A drone's compass errs near heavy currents, so its satellite receiver, which contains the compass, has to stand well above the electronics deck. Design the support; 2,000 a year.

Datum: the support's axis where it meets the deck's top.

- Deck: 5 mm thick, with a 4.5 mm hole on the axis and a 3.1 mm hole at x = -5.8.
- Receiver: 52 mm across, 13 mm high, 38 g. Its flat underside has an M4 thread 6.3 mm deep on the axis, and a 3.1 mm hole, 3 mm deep, at x = -5.8.
- The canopy leaves 40 mm between deck and receiver.

The receiver's heading must be fixed by the parts themselves, not by the fitter's eye. Rotors excite the deck at up to 100 Hz. Use nothing magnetic.

Height is what the compass needs, so the mast takes 35 of the 40 mm. Aluminium 6061 is not magnetic and turns well from bar; it is anodised afterwards. Screw and dowels are of austenitic stainless steel, grade A4: plain steel would mislead the compass, and the screw ends inside the receiver.

One M4 x 45 screw from under the deck passes through a 4.5 mm bore and holds everything, with 5 mm in the receiver's thread. A screw alone lets the receiver turn, so each end has a 3 mm hole for a dowel, 4 mm deep, at x = -5.8. The two are reamed in line in a jig, which carries the deck's heading up to the compass. Play still lets it stray by up to 3.5 degrees either way: 0.25 mm round the screw in the deck and 0.05 mm at each dowel, at a lever of 5.8 mm. A 4.1 mm hole for the screw in the deck would bring that down to 1.5 degrees.

The ends are 18 mm across, which leaves 1.7 mm outside the dowel holes and gives a steady seat. Between them the mast narrows to 9 mm through cones. Even if it were that thin all the way, it bends by only 1 mm per 900 N at the receiver; with 38 g that is about 770 Hz, far above the rotors.

The part in build123d (millimetres):

```python
"""Antenna mast."""

from build123d import *

CLEAR_M4 = 4.5
MAST_H = 35
MAST_D = 9
MAST_END_D = 18
MAST_END_H = 4.5
DOWEL_X = -5.8
DOWEL_D = 3
DOWEL_IN = 4
UP = (Align.CENTER, Align.CENTER, Align.MIN)


def level(z):
    return Plane.XY.offset(z)


def facing_down(z):
    return Plane((0, 0, z), x_dir=(1, 0, 0), z_dir=(0, 0, -1))


def outline(*corners):
    """A polygon through (x, y) or (x, y, corner radius)."""
    with BuildSketch() as sketch:
        Polygon(*[c[:2] for c in corners], align=None)
        for x, y, radius in (c for c in corners if len(c) == 3):
            fillet(sketch.vertices().sort_by_distance((x, y, 0))[0], radius)
    return sketch.sketch


def turned(*corners):
    """A profile of (radius, z) corners, ready to revolve about z."""
    return Plane.XZ * outline(*corners)


def mast_profile():
    """(radius, z) of the antenna mast's outside, from its foot up."""
    big, small = MAST_END_D / 2, MAST_D / 2
    foot = [(big - 0.5, 0), (big, 0.5), (big, MAST_END_H), (small, MAST_END_H + 2 * (big - small))]
    return [*foot, *[(r, MAST_H - z) for r, z in reversed(foot)]]


with BuildPart() as mast:
    revolve(turned((CLEAR_M4 / 2, 0), *mast_profile(), (CLEAR_M4 / 2, MAST_H)))
    with Locations(level(0), facing_down(MAST_H)), Locations((DOWEL_X, 0)):
        Cylinder(DOWEL_D / 2, DOWEL_IN, align=UP, mode=Mode.SUBTRACT)

result = mast.part
```
